- Closes the cold end of a tubular displacer, holds in its bed of metal shot and lets helium pass between bed and cylinder.
- Datum: the displacer's end face, on its axis.
- Displacer: phenolic, 21 mm outside at the end, 17 mm bore. Four 3 mm radial ports lie 8 mm inside the datum.
- Filter disc: 17 mm across; its outer face lies 12 mm inside and needs support all round.
- On fitting, the displacer may hang 6 mm aside. It must find its way into a mouth that narrows from 27.8 to 22 mm over 5 mm.
- At the end of the stroke the cylinder's roof stands 7 mm beyond the datum. It is coned at 30° from 22 to 16.2 mm over 5 mm. Unfilled volume costs cooling.
- Load: 13 bar across the bore if the bed blocks.
- Helium, 300 K down to 10 K. 300 a year.

Phenolic laminate shrinks with the displacer and conducts little heat, so the plug is turned from the same stock and bonded in.

Its spigot is 16.9 mm across and 12 mm long. The end is a cup with an 11 mm bore, 6 mm deep, whose rim carries the filter disc on a ring 3 mm wide. Four 3 mm holes lead out of the cup into a groove 4 mm wide. The groove joins them to the displacer's ports at any angle, so the plug needs no alignment when it is glued.

Above the groove 6 mm of spigot is bonded. A blocked bed would push with 1.3 MPa × 227 mm² = 295 N, or 0.9 MPa of shear in the glue.

The nose narrows at 30° from 21 to 15.2 mm. It enters the 27.8 mm mouth even 6 mm aside. It also fills the coned roof and leaves 1 mm at the tip.

The model, in FreeCAD:

```python
"""Cold plug."""

import FreeCAD as App
import Part
from FreeCAD import Vector
from math import radians, tan

LEAD_SLOPE = tan(radians(30))
UP = Vector(0, 0, 1)
BORE_1 = 45
BORE_2 = 22
SMALL_L = 125
SHOT_D = 17
SHOT_END = 113
PORT_D = 3
COLD_HEAD, TAPER_L, PLUG_DUCT = 6, 5, (11, 6)  # nose and mouth catch a small displacer that hangs 6 aside
TAPER = 2 * TAPER_L * LEAD_SLOPE
SMALL_PORTS = (19, SHOT_END + 4)


def rod(d, start, end):
    return Part.makeCylinder(d / 2, end - start, Vector(0, 0, start), UP)


def cross_hole(d, z, angle):
    length = BORE_1 + 1
    hole = Part.makeCylinder(d / 2, length, Vector(-length / 2, 0, z), Vector(1, 0, 0))
    return hole.rotated(Vector(0, 0, 0), UP, angle)


def groove(root, d, start, end):
    return rod(d + 1, start, end).cut(rod(root, start, end))


rim, port = SHOT_END - SMALL_L, SMALL_PORTS[1] - SMALL_L
duct_d, duct_depth = PLUG_DUCT

head = rod(BORE_2 - 1, 0, COLD_HEAD - TAPER_L)
nose = Part.makeCone((BORE_2 - 1) / 2, (BORE_2 - 1 - TAPER) / 2, TAPER_L, Vector(0, 0, COLD_HEAD - TAPER_L), UP)
shank = rod(SHOT_D - 0.1, rim, 0)  # its rim bears the filter disc all round
plug = head.multiFuse([nose, shank]).removeSplitter()

plug = plug.cut(groove(SHOT_D - 2.5, SHOT_D, port - 2, port + 2))
plug = plug.cut(rod(duct_d, rim, rim + duct_depth))
for angle in (0, 90):
    plug = plug.cut(cross_hole(PORT_D, port, angle))

result = plug.removeSplitter()
Part.show(result)
```
